This end frame closes a rack of 25 wafers and is the face on which the rack stands in a robot tool. Positions are in mm from the rack's middle plane and up from the bench. It joins 25 × 12 combs centred at (±49, 96.5) and (±49, 61), upright, and (±32.5, 24.5), inclined 43°, each with two M2 threads 10 apart; and 5 mm rods at (±52.5, 39.55) and (±33.5, 2.5), with one M2 thread each. A side flange's M2 screw enters at (±48, 106.5). Outward from the combs' ends, the tool's contact plane lies at 9.65 ±0.05, and a 6 mm cross bar, 85.92 long with threaded ends, is centred at 6.3 and 54.5 high. The loaded rack weighs 10 N; a hand may also press each side inward here with 50 N at 106.5 high. Make 300 a year for 550 °C bakes, water and isopropanol.

The contact plane has the tightest size, so its two rails are one piece with the plate: no joint lies between the combs' ends and the tool. The plate is 316 stainless, milled from a thick laser-cut blank. Roughing round the rails frees stress in the metal, so it is stress relieved before both faces are finished.

The frame is 3 mm thick. A 6 mm countersunk screw sits flush and still reaches 3 mm into each comb or rod. Posts 12 mm wide match the upright combs, and an 11 mm tie joins the legs; gripped, it sees 50 × 92.5 ÷ 60.5 mm³ = 76 MPa.

The rails are 3 mm wide and 44 mm long, centred on the cross bar's height. They stand 86 mm apart, which leaves the bar 0.08 mm of play, and a countersunk hole through each takes its screw. The space between the posts is open, so gas and liquid pass.

The model, in build123d:

```python
"""H-bar plate."""

from math import cos, radians, sin, tan
from build123d import *

SLOTS, PITCH = 25, 4.76
FIRST_SLOT = 14.53  # from the contact face at the H-bar end
WIDTH, HEIGHT = 110, 109
INSIDE_L = 124  # between the plates: the length of every comb and rod
COMB_W, COMB_T = 25, 12
MIDDLE_Z = 61
LOWER_Y, LOWER_Z, LOWER_TILT = 32.5, 24.5, 43
COMB_SCREW_PITCH = 10
PLATE_T, SLOPE = 3, 45
TIE_BOTTOM, TIE_TOP = 8.5, 19.5
CROSSBAR_BOTTOM, CROSSBAR_TOP = 71.5, 81
WINDOW_R, LEG_R = 4, 5
ROD_D, FOOT_Y = 5, 33.5
RAIL_W, RAIL_L, RAIL_R = 3, 44, 2  # contact rails
HBAR_X = 68.3
HBAR_Z = 54.5
FLANGE_T = 5
END_SCREW_Y = 48
SCREW_D = 2
CLEAR_D = 2.4
SINK_D, SINK_RIM = 4, 0.2
COS, TAN = cos(radians(SLOPE)), tan(radians(SLOPE))
OUTER_Y = WIDTH / 2
INNER_Y = OUTER_Y - COMB_T
COMB_Y = OUTER_Y - COMB_T / 2
SLOT_X = [(n - (SLOTS - 1) / 2) * PITCH for n in range(SLOTS)]
CONTACT_X = SLOT_X[-1] + FIRST_SLOT  # on its H-bar end the cassette stands on both rails and both flanges' ends
RAIL_TOP = CONTACT_X - INSIDE_L / 2  # over the plate's inner face
FLANGE_Z = HEIGHT - FLANGE_T / 2
LEG_Y = FOOT_Y + ROD_D / 2


def slope_z(y, out):
    """Height at y of an end plate's outer (out = 1) or inner (out = -1) sloping edge."""
    return LOWER_Z + (y - LOWER_Y) * TAN - out * COMB_T / 2 / COS


COMBS = [(COMB_Y, HEIGHT - COMB_W / 2, 90), (COMB_Y, MIDDLE_Z, 90), (LOWER_Y, LOWER_Z, LOWER_TILT)]
RODS = [(OUTER_Y - ROD_D / 2, slope_z(OUTER_Y, 1) + ROD_D / 2 * tan(radians(45 - SLOPE / 2))), (FOOT_Y, ROD_D / 2)]
SIDE_HOLES = [(y + s * cos(radians(a)), z + s * sin(radians(a)))
              for y, z, a in COMBS for s in (COMB_SCREW_PITCH / 2, -COMB_SCREW_PITCH / 2)] + RODS
PLATE_HOLES = SIDE_HOLES + [(-y, z) for y, z in reversed(SIDE_HOLES)]
PLATE_TAPS = [(s * END_SCREW_Y, FLANGE_Z) for s in (-1, 1)]
RAIL_HOLES = [Plane((s * (INNER_Y + RAIL_W), HBAR_Z, HBAR_X - INSIDE_L / 2), z_dir=(s, 0, 0)) for s in (-1, 1)]


def at_heights(sketch, *heights):
    """A sketch's corners at these heights."""
    return [v for v in sketch.vertices() if any(abs(v.Y - h) < 1e-4 for h in heights)]


def plate_profile(crossbar):
    """Posts, slopes, tie and legs of an end plate, flush with the combs and rods."""
    knee, hip, inner_knee = slope_z(OUTER_Y, 1), slope_z(LEG_Y, 1), slope_z(INNER_Y, -1)
    with BuildSketch() as profile:
        Polygon((0, TIE_BOTTOM), (LEG_Y - ROD_D, TIE_BOTTOM), (LEG_Y - ROD_D, ROD_D / 2), (LEG_Y, ROD_D / 2),
                (LEG_Y, hip), (OUTER_Y, knee), (OUTER_Y, HEIGHT), (0, HEIGHT), align=None)
        mirror(about=Plane.YZ)
        fillet(at_heights(profile, TIE_BOTTOM, hip), LEG_R)
        fillet(at_heights(profile, knee), ROD_D / 2)
        with Locations((-FOOT_Y, ROD_D / 2), (FOOT_Y, ROD_D / 2)):
            Circle(ROD_D / 2)
        with BuildSketch(mode=Mode.SUBTRACT) as opening:
            Polygon((0, TIE_TOP), (INNER_Y - (inner_knee - TIE_TOP) / TAN, TIE_TOP), (INNER_Y, inner_knee),
                    (INNER_Y, HEIGHT), (0, HEIGHT), align=None)
            mirror(about=Plane.YZ)
            if crossbar:
                with Locations((0, CROSSBAR_BOTTOM)):
                    Rectangle(WIDTH, CROSSBAR_TOP - CROSSBAR_BOTTOM, align=(Align.CENTER, Align.MIN), mode=Mode.SUBTRACT)
            fillet(at_heights(opening, TIE_TOP, inner_knee, CROSSBAR_BOTTOM, CROSSBAR_TOP), WINDOW_R)
    return profile.sketch


def plate_holes():
    """Countersunk holes for the combs and rods, tapped holes for the flanges."""
    with Locations(Pos(Z=PLATE_T - SINK_RIM)), Locations(*PLATE_HOLES):
        CounterSinkHole(CLEAR_D / 2, SINK_D / 2, PLATE_T, 90)
    with Locations(*PLATE_TAPS):
        Hole(SCREW_D / 2)


with BuildPart() as plate:
    extrude(plate_profile(crossbar=False), PLATE_T, dir=(0, 0, 1))
    # The rails' tops are the SEMI E1 contact face
    with BuildSketch(Plane.XZ.offset(-HBAR_Z)):
        with Locations((INNER_Y, PLATE_T)):
            Rectangle(RAIL_W, RAIL_TOP - PLATE_T, align=Align.MIN)
            Rectangle(RAIL_W + RAIL_R, RAIL_R, align=Align.MIN)
            with Locations((RAIL_W + RAIL_R, RAIL_R)):
                Circle(RAIL_R, mode=Mode.SUBTRACT)
        mirror(about=Plane.YZ)
    extrude(amount=RAIL_L / 2, both=True)
    plate_holes()
    with Locations(*RAIL_HOLES):
        CounterSinkHole(CLEAR_D / 2, SINK_D / 2 + SINK_RIM, RAIL_W, 90)

result = plate.part
```
